- Job: cover the top of a turning ball nut, hold grease over it, keep dirt off the rising screw, and act as the lower end stop.
- Datum: press axis, top face of the base plate, which has a 35 bore and four M6 threads on a 57 circle. The screws carry 12 mm washers.
- Nut: 28 across, turning, its open mouth 19 above the datum.
- Screw: 16 across, rising through the middle. A felt ring 24 x 3 is to wipe it.
- Grease comes from an M6 nipple, reached from behind between two of the screws.
- The ram above is 27 across with 0.5 edge chamfers. It rests 32.5 above the datum and may come down 4.5 before it must be stopped. If its limit switch fails it is driven down with up to 15.8 kN.
- Electrolyte may drip on it. 300 a year.

A stop at 32.5 - 4.5 makes the collar 28 high. The ram meets it on a ring between the 24 felt seat and the ram's chamfer at 26, about 78 mm²: 15.8 kN gives some 200 MPa, which C45 bears. Under that ring the roof is 4.5 thick over the nut's room, with a shear of 15,800 / (π × 26 × 4.5) = 43 MPa.

The room is 29 across, 0.5 clear of the nut all round, and reaches 23.5 up, so 4.5 of space above the nut holds grease. The nipple's hole enters there, 20 up and at 45 degrees to the screws. The screw passes a 17 bore, and the felt sits in a 3 deep seat on top.

The piece is round, so it is turned from both ends, then drilled in a jig. A 34.94 spigot centres it. The 72 flange holds the washers, and the 42 body stays clear of them. Chrome keeps off corrosion.

CAD program (build123d, mm):

```python
"""Ram collar."""

import math
from build123d import *

CLEARANCE = {2: 2.4, 3: 3.4, 4: 4.5, 5: 5.5, 6: 6.6, 8: 9}
EDGE = 0.5
COLLAR_FLANGE_D, COLLAR_FLANGE_T, COLLAR_D, COLLAR_H, COLLAR_PCD = 72, 7, 42, 28, 57
COLLAR_SPIGOT_D, COLLAR_SPIGOT_L, COLLAR_PLAY, COLLAR_BORE = 35, 4, 0.06, 17
NUT_ROOM_D, NUT_ROOM_H, COLLAR_NIPPLE_H, COLLAR_NIPPLE_ANGLE = 29, 23.5, 20, 45  # the nipple fills the room over the lift nut's open mouth
WIPER_D = 24
WIPER_T = 3
NIPPLE_TAP = 14
UP, DOWN = (Align.CENTER, Align.CENTER, Align.MIN), (Align.CENTER, Align.CENTER, Align.MAX)


def rims(part, *places):
    """The round edges about the z axis at each (diameter, z)."""
    return [e for e in part.edges().filter_by(GeomType.CIRCLE) if any(abs(2 * e.radius - d) < 0.2 and (e.arc_center - Vector(0, 0, z)).length < 0.01 for d, z in places)]


def ring_of(pcd, start=0):
    """Four places on a bolt circle."""
    return [(pcd / 2 * math.cos(math.radians(start + 90 * k)), pcd / 2 * math.sin(math.radians(start + 90 * k))) for k in range(4)]


COLLAR_NIPPLE = Rot(0, 0, COLLAR_NIPPLE_ANGLE) * Pos(COLLAR_D / 2, 0, COLLAR_NIPPLE_H) * Rot(0, 90, 0)

with BuildPart() as collar:
    Cylinder(COLLAR_FLANGE_D / 2, COLLAR_FLANGE_T, align=UP)
    Cylinder(COLLAR_D / 2, COLLAR_H, align=UP)
    Cylinder((COLLAR_SPIGOT_D - COLLAR_PLAY) / 2, COLLAR_SPIGOT_L, align=DOWN)
    chamfer(rims(collar, (COLLAR_FLANGE_D, COLLAR_FLANGE_T), (COLLAR_D, COLLAR_H), (COLLAR_SPIGOT_D, -COLLAR_SPIGOT_L)), EDGE)
    with Locations((0, 0, COLLAR_H)):
        CounterBoreHole(COLLAR_BORE / 2, WIPER_D / 2, WIPER_T)
    Hole(NUT_ROOM_D / 2, NUT_ROOM_H)
    chamfer(rims(collar, (NUT_ROOM_D, -COLLAR_SPIGOT_L)), EDGE)
    with Locations(COLLAR_NIPPLE):
        Hole(6 / 2, NIPPLE_TAP)
    with Locations(*ring_of(COLLAR_PCD)):
        Hole(CLEARANCE[6] / 2)

result = collar.part
```
